- Closes the underside of a rover's steering unit, clamps the bearing, holds the seal and stops the steering at both ends. Four a year.
- Datum: steering axis, with z = 0 at the bearing's lower face, z up, in mm.
- Bearing outer ring: 90 outside; press on it only outside 82.
- Housing above: 108 outside, lower face at z = 2.2, eight M4 threads on a 98 circle (first at 22.5°), a 4 mm dowel at x = 50.
- Seal: 70 × 78 × 5, on a turning hub of 70. Below z = -7.5 the hub widens to 94.
- A 6 mm pin stands radially out of the hub at z = -13, to radius 53.5. It must be stopped 80.5° to either side of the -y direction.
- Stop torque up to 276 N m.
- Fine sand outside.

Nearly everything here is concentric, so I turn the cap from 6061. The 90 mm pilot and the seal's seat are cut in one chucking, so the lip runs true to the bearing. The cap centres on the outer ring and stays 0.2 mm clear of the housing; the screws therefore clamp the bearing.

The end stops come from the same piece. I turn a skirt, 96 inside and 108 outside, then mill it away except for two lugs, 18 mm wide and 10 high. The pin meets a lug at its inner edge, 48 mm from the axis, so at 276 N m it pushes with 5.75 kN, 6.5 mm from the root. The section is 6 × 18 mm, so it bends with 5,750 × 6.5 / 324 = 115 MPa.

Eight M4 at 5.5 kN press the cap on the bearing's ring, at a radius of 43 mm, and hold 8 × 5.5 × 0.15 × 43 = 284 N m by friction. That is barely enough, so the dowel backs them up. The dowel's hole is a radial slot, because the pilot already centres the cap.

The part in FreeCAD (millimetres):

```python
"""Steering cap. It centres on the bearing's outer ring, and holds the seal.

Here z = 0 lies 24.5 mm above the bearing's lower face.
"""

import math
import FreeCAD as App
import Part
from FreeCAD import Vector

STEER_OUT = 90
STEER_IN = 65
OVERRUN = 3
SLIP = 0.04
CLEAR = {3: 3.4, 4: 4.5, 5: 5.5, 6: 6.6, 8: 9}
COUNTERBORE = {4: 8, 5: 10, 6: 11}


def circle_of(count, pcd, first=0):
    """Evenly spaced points on a pitch circle."""
    return [(pcd / 2 * math.cos(a), pcd / 2 * math.sin(a)) for a in (math.radians(first + 360 * k / count) for k in range(count))]


STEER_DOWEL = (50, 0)
STEER_FLEX_END = 30
DOWEL_D = 4
DOWEL_HOLE = 6
SLOT_PLAY = 1
BRACKET_W = 120
STEER_FACE = 24
FLEX_FOOT = STEER_FACE - STEER_FLEX_END
ROLLER = (60, 90, 13)
ROLLER_SHOULDERS = (68, 82)
STEER_NUT_T = 5.5
ROLLER_TOP = FLEX_FOOT - STEER_NUT_T
ROLLER_Z = ROLLER_TOP - ROLLER[2]
STEER_SEAL, STEER_FOOT, STEER_BODY_D, STEER_CAP_SCREWS, CAP_SINK = (70, 78, 5), -31, 108, circle_of(8, 98, 22.5), 4.5
STEER_CAP_TOP = ROLLER_Z + 2
STOP_PIN = (6, 20)
LUG_BORE = 96
LUG_W = 18
LUG_FOOT = STEER_FOOT - 10
LUG_ANGLE = math.radians(90 - (STEER_OUT + STEER_IN) / 2 - OVERRUN)
LUG_FROM = STOP_PIN[0] / 2 / math.cos(LUG_ANGLE) - LUG_BORE / 2 * math.tan(LUG_ANGLE)
STEER_CAP_OUT = [(STEER_BODY_D, LUG_FOOT, 0.5), (STEER_BODY_D, STEER_CAP_TOP, 0.3)]
STEER_CAP_IN = [(LUG_BORE, LUG_FOOT, 0.5), (LUG_BORE, STEER_FOOT), (STEER_SEAL[0] + 2, STEER_FOOT), (STEER_SEAL[0] + 2, STEER_FOOT + 1), (STEER_SEAL[1], STEER_FOOT + 1),
                (STEER_SEAL[1], ROLLER_Z - 0.5, 0.5), (ROLLER_SHOULDERS[1], ROLLER_Z - 0.5), (ROLLER_SHOULDERS[1], ROLLER_Z), (ROLLER[1] + SLIP, ROLLER_Z), (ROLLER[1] + SLIP, STEER_CAP_TOP, 0.3)]


def broken(profile):
    """A turned outline of (diameter, z) or (diameter, z, chamfer) as points on the YZ plane."""
    plain, points = [Vector(0, p[0] / 2, p[1]) for p in profile], []
    for k, p in enumerate(profile):
        near = (plain[k - 1], plain[(k + 1) % len(plain)])
        points += [plain[k] + (q - plain[k]).normalize() * p[2] for q in near] if len(p) > 2 else [plain[k]]
    return points


def half_section(outside, inside):
    """The face to revolve about Z; both outlines run toward +z."""
    points = broken([*outside, *inside[::-1]])
    return Part.Face(Part.makePolygon(points + [points[0]]))


def drill(z, spots, d, depth):
    """Holes that go up from a face at z."""
    return [Part.makeCylinder(d / 2, depth, Vector(x, y, z)) for x, y in spots]


def counterbore(z, spots, m, sink, depth):
    return drill(z, spots, CLEAR[m], depth) + drill(z, spots, COUNTERBORE[m], sink)


def dowel_slots(z, spots, d, depth):
    """Slots that hold a dowel only across their length; they go down from z and point away from the Z axis."""
    r, h = (d + SLIP) / 2, SLOT_PLAY / 2
    outline = Part.Wire([
        Part.LineSegment(Vector(-h, -r, 0), Vector(h, -r, 0)).toShape(),
        Part.Arc(Vector(h, -r, 0), Vector(h + r, 0, 0), Vector(h, r, 0)).toShape(),
        Part.LineSegment(Vector(h, r, 0), Vector(-h, r, 0)).toShape(),
        Part.Arc(Vector(-h, r, 0), Vector(-h - r, 0, 0), Vector(-h, -r, 0)).toShape(),
    ])
    slots = []
    for x, y in spots:
        slot = Part.Face(outline).extrude(Vector(0, 0, -depth))
        slot.Placement = App.Placement(Vector(x, y, z), App.Rotation(Vector(0, 0, 1), math.degrees(math.atan2(y, x))))
        slots.append(slot)
    return slots


part = half_section(STEER_CAP_OUT, STEER_CAP_IN).revolve(Vector(0, 0, 0), Vector(0, 0, 1), 360)

# two stop lugs stay of the skirt
skirt = Part.makeCylinder(BRACKET_W / 2, STEER_FOOT - LUG_FOOT, Vector(0, 0, LUG_FOOT))
lugs = Part.makeBox(BRACKET_W, LUG_W, STEER_FOOT - LUG_FOOT, Vector(-BRACKET_W / 2, LUG_FROM, LUG_FOOT))
part = part.cut(skirt.cut(lugs)).removeSplitter()

for tool in counterbore(STEER_FOOT, STEER_CAP_SCREWS, 4, CAP_SINK, STEER_CAP_TOP - STEER_FOOT):
    part = part.cut(tool)
for tool in dowel_slots(STEER_CAP_TOP, [STEER_DOWEL], DOWEL_D, DOWEL_HOLE):
    part = part.cut(tool)

result = part.removeSplitter()
Part.show(result)
```
